- Closes the drawer opening of a brushed stainless cabinet, flush with the sheet around it.
- Datum: the middle of the opening, at the cabinet's outer face. The opening is 538 wide and 112 high.
- Behind it: a drawer box of 1.5 mm stainless, 511.6 wide and 86 high, centred on the datum. Its front wall lies 1.5 mm back.
- Slides start 22 mm back, beside the box.
- Handle: a snap-in recessed pull for a 60 x 28 mm cut-out in 1.5 mm sheet, with a bezel of 72 x 45. It sits in the upper half, where the box wall is cut away.
- Use: pulled by hand with 10 kg in the drawer; wiped with solvent.
- Quantity: 60 a year.

A flat sheet would show a raw edge and flex at the handle. So the front is a shallow tray: 1.5 mm 304, 532 x 106 mm, with all four edges folded back 15 mm. That leaves an even 3 mm gap round the opening.

The sheet is 1.5 mm because the pull's barbs grip that thickness, and because it brings the box's wall flat against the back for welding. The box fits between the flanges with about 8.5 mm to spare at each side and above and below.

The 15 mm flanges end 7 mm ahead of the slides. Their corners stay open, so the brake folds all four without welding.

The cut-out is centred 17 mm above the middle, in the upper half. At 60 a year, laser and press brake make the part without a tool of its own.

CAD program (CadQuery, mm):

```python
"""Drawer front, from the middle of its outer face: z runs into the cabinet and y points down, so the pull's cut-out lies at -y."""

import cadquery as cq

SKIN = 1.5
OPEN_W = 538
DRAWER_H = 112
GAP = 3
PULL_CUT, PULL_UP = (60, 28), 17


def folded(plane, across, along, depth, t):
    """A sheet with two flanges folded up; inside radii equal its thickness."""
    a = across / 2
    return (
        cq.Workplane(plane)
        .moveTo(-a, depth)
        .lineTo(-a, 2 * t)
        .tangentArcPoint((2 * t, -2 * t))
        .lineTo(a - 2 * t, 0)
        .tangentArcPoint((2 * t, 2 * t))
        .lineTo(a, depth)
        .lineTo(a - t, depth)
        .lineTo(a - t, 2 * t)
        .tangentArcPoint((-t, -t))
        .lineTo(-a + 2 * t, t)
        .tangentArcPoint((-t, t))
        .lineTo(-a + t, depth)
        .close()
        .extrude(along / 2 - 2 * t, both=True)
    )


def tray(w, h, depth, t=SKIN):
    """A sheet on z = 0 with four flanges folded up."""
    return folded("XZ", w, h, depth, t).union(folded("YZ", h, w, depth, t))


pull = (
    cq.Workplane("XY", origin=(0, -PULL_UP, 0))
    .rect(*PULL_CUT)
    .extrude(SKIN)
    .edges("|Z")
    .fillet(1)
)

front = tray(OPEN_W - 2 * GAP, DRAWER_H - 2 * GAP, 15).cut(pull)

result = front
```
